The tail of a dulcimer's box needs a cover that also guides the strings down to their anchor. From the table up, the box end is 38 mm wide and 48 mm high, and above it a fretboard 25 mm wide reaches z = 68 mm, with the saddle's slot open at its end. An anchor pin with a 9.4 mm shank passes through at z = 24. The strings leave the saddle at about z = 72, should drop no more than 20° from there, and then turn down to the pin over a guard: a 2 mm wire staple, 18 mm between legs that are 6 mm long. The turn pushes on the guard with 240 N, inward and down at 45°. Hands and clothes brush against this end. We need 60 a year.

Its face copies what it covers: 38 mm wide up to z = 48, then 25 mm wide, with R6 coves in the steps where the cutter turns. It is routed from cherry board, 9 mm thick.

The top is at z = 69, 1 mm above the fretboard. That closes the saddle's slot and holds the guard high enough for the strings to leave the saddle at about 18°.

A 45° bevel, 2.5 mm along each face, takes the outer top corner. The guard's crown lies on it square to the push, so the wood carries the 240 N and the legs only locate the wire. Their holes are 2.05 mm across and 7 mm deep, square to the bevel, and end inside the cap's thickness.

The pin's bore is 9.5 mm, which leaves room for glue. Outer edges are rounded at 2 mm and the bottom edge at 6 mm, for hands and clothes.

The model, in build123d:

```python
"""Tail cap."""

from build123d import *

BOX_H = 48
BOARD_W, BOARD_H = 25, 20
BOARD_Z = BOX_H + BOARD_H
LEG_HOLE_DEPTH = 7
LEG_PLAY = 0.05
LEG_SINK = 1.7  # wire diameters across the countersink that takes a bend
CAP_T, CAP_W, CAP_H = 9, 38, BOARD_Z + 1  # its top keeps the strings' break over the saddle under 20 degrees
CAP_COVE_R, CAP_EDGE_R, CAP_HEEL_R = 6, 2, 6
GUARD_D, GUARD_SPAN = 2, 18  # a staple on the cap's outer corner, over which the strings turn down clear of the wood
GUARD_BEVEL = 2.5  # the guard lies on this bevel, square to the strings' push
GUARD = Pos(CAP_T - GUARD_BEVEL / 2, 0, CAP_H - GUARD_BEVEL / 2) * Rot(0, 45, 0)
GUARD_LEGS = [GUARD * Pos(0, way * GUARD_SPAN / 2) for way in (-1, 1)]
PIN_Z = BOX_H / 2
PIN_BORE_D = 9.5


def cap_shape():
    """The tail cap from the end, in y and z: as wide as the box below and as the fretboard above."""
    with BuildSketch(mode=Mode.PRIVATE) as shape:
        Rectangle(CAP_W, BOX_H, align=(Align.CENTER, Align.MIN))
        Rectangle(BOARD_W, CAP_H, align=(Align.CENTER, Align.MIN))
        fillet(shape.vertices().group_by(Axis.Y)[1].sort_by(Axis.X)[1:3], CAP_COVE_R)
    return shape.face()


shape = cap_shape()
with BuildPart() as cap:
    extrude(Plane.YZ * shape, CAP_T, dir=(1, 0, 0))
    fillet(cap.edges().group_by(Axis.X)[-1], CAP_EDGE_R)
    with BuildSketch(Plane.XZ) as heel:
        Rectangle(CAP_T, 2 * BOARD_Z, align=Align.MIN)
        fillet(heel.vertices().sort_by_distance((CAP_T, 0))[0], CAP_HEEL_R)
    extrude(amount=CAP_W, both=True, mode=Mode.INTERSECT)
    with Locations(Plane.YZ * Pos(0, PIN_Z)):
        Hole(PIN_BORE_D / 2)
    split(bisect_by=Plane(GUARD), keep=Keep.BOTTOM)
    with Locations(*GUARD_LEGS):
        CounterSinkHole((GUARD_D + LEG_PLAY) / 2, LEG_SINK * GUARD_D / 2, LEG_HOLE_DEPTH, 90)

result = cap.part
```
